Each side brush of a small robot vacuum hangs under the chassis and is driven by a belt above it. This part takes the belt's motion down through the chassis. Datum: brush axis at the floor.

- Bearing: an ABS tower, bore 6.0 mm at its top, z 39.3, narrowing downward by 0.55° a side to z 14.
- Belt: round, 1.2 mm, at z 41.2, from a pulley of 8.4 mm pitch diameter at 375 rpm. The brush should turn at about 235 rpm and takes some 3 mN·m.
- Brush: its socket, z 6 to 13.7, is 5.2 mm across with a flat 2.1 mm from the axis. A 2.2 x 6.5 mm screw from below holds it, with its head at z 4.8.
- A fixed stop above, 4.8 mm across, ends at z 43.4. Brushes are changed with the robot closed.
- Hair and dust are always present.
- Two per robot, 400,000 a year.

Pulley, spindle and brush drive are one acetal moulding, which runs in the ABS tower without bushes. The speeds set the pitch diameter: 8.4 x 375/235 = 13.4 mm.

The spindle is 5.7 mm at the top and tapers at the same 0.55° as the bore, so the clearance stays at 0.15 mm a side along the whole length. The rim's underside, at z 39.4, has 0.1 mm to settle onto the tower, where it carries the brush. Its top, at z 43, is 0.4 mm below the stop, so pushing on a new brush cannot lift the belt out of line.

The lower end is a 5 mm stub with one flat that drives the socket. A cored pilot in it takes the screw. A 3 mm core from above leaves a wall of about 1.35 mm, and the rim is hollowed to a 1.2 mm web with four 1 mm spokes, so the rim cools evenly and stays round. Two slides form the belt groove.

The model, in CadQuery:

```python
"""Brush pulley. A spoked pulley on a hollow spindle, which ends in a keyed stub."""

import math
import cadquery as cq

WALL = 1.2
THIN = 1.0
FINE_DRAFT = 0.55
LEAD_IN = 0.3
SMALL_PILOT = 1.75
STUB_Z = 6
STUB_D = 5
STUB_FLAT = 2
WELL_Z = 14
TOWER_Z = 39.3
SPINDLE_D = 5.7
BELT_D, BELT_Z, GROOVE_HALF = 1.2, 41.2, 0.8
BIG_PULLEY = 13.4
IDLER_TOP = BELT_Z + 1.8


def lean(height, angle=FINE_DRAFT):
    return height * math.tan(math.radians(angle))


def post(d, z0, z1):
    """A round boss or core, d across at z0, with draft toward z1."""
    return turned((0, z0), (d / 2, z0), (d / 2 - lean(abs(z1 - z0)), z1), (0, z1))


def turned(*points):
    """A section of (radius, z) points, revolved about z."""
    return cq.Workplane("XZ").polyline(points).close().revolve(360, (0, 0, 0), (0, 1, 0))


def pilot(d, z0, z1):
    """A tapping screw's pilot hole, with a lead-in and a drafted core pin."""
    way = math.copysign(LEAD_IN, z1 - z0)
    return turned((0, z0), (d / 2 + LEAD_IN, z0), (d / 2, z0 + way), (d / 2 - lean(abs(z1 - z0)), z1), (0, z1))


def keyed_stub(z0, z1):
    """A round stub with a flat on its +x side, both with draft toward z1."""
    flat = (
        cq.Workplane("XZ")
        .polyline([(STUB_FLAT, z0), (STUB_FLAT - lean(abs(z1 - z0)), z1), (STUB_D, z1), (STUB_D, z0)])
        .close()
        .extrude(STUB_D, both=True)
    )
    return post(STUB_D, z0, z1).cut(flat)


def grooved_rim(pitch_d, z0, z1):
    """A pulley with a round-bottomed groove for the belt."""
    r, flange, half = pitch_d / 2, pitch_d / 2 + 1, BELT_D / 2 + 0.05
    return (
        cq.Workplane("XZ")
        .moveTo(0, z0)
        .lineTo(flange, z0)
        .lineTo(flange, BELT_Z - GROOVE_HALF)
        .lineTo(r, BELT_Z - half)
        .threePointArc((r - BELT_D / 2, BELT_Z), (r, BELT_Z + half))
        .lineTo(flange, BELT_Z + GROOVE_HALF)
        .lineTo(flange, z1)
        .lineTo(0, z1)
        .close()
        .revolve(360, (0, 0, 0), (0, 1, 0))
    )


foot, top, shoulder = TOWER_Z + 0.1, IDLER_TOP, WELL_Z - 0.3

recess = turned(
    (SPINDLE_D / 2 - 0.2, top),
    (BIG_PULLEY / 2 - 1.7, top),
    (BIG_PULLEY / 2 - 1.8, foot + WALL),
    (SPINDLE_D / 2 - 0.1, foot + WALL),
)
spokes = (
    cq.Workplane("XY", origin=(0, 0, foot + WALL))
    .polarArray(BIG_PULLEY / 2 - 3, 0, 360, 4)
    .rect(3.4, THIN)
    .extrude(top - foot - WALL)
)

result = (
    grooved_rim(BIG_PULLEY, foot, top)
    .cut(recess)
    .union(spokes)
    .union(post(SPINDLE_D, foot, shoulder))
    .union(keyed_stub(shoulder, STUB_Z))
    .cut(post(3, top, shoulder + 1.3))
    .cut(pilot(SMALL_PILOT, STUB_Z, shoulder))
)
```
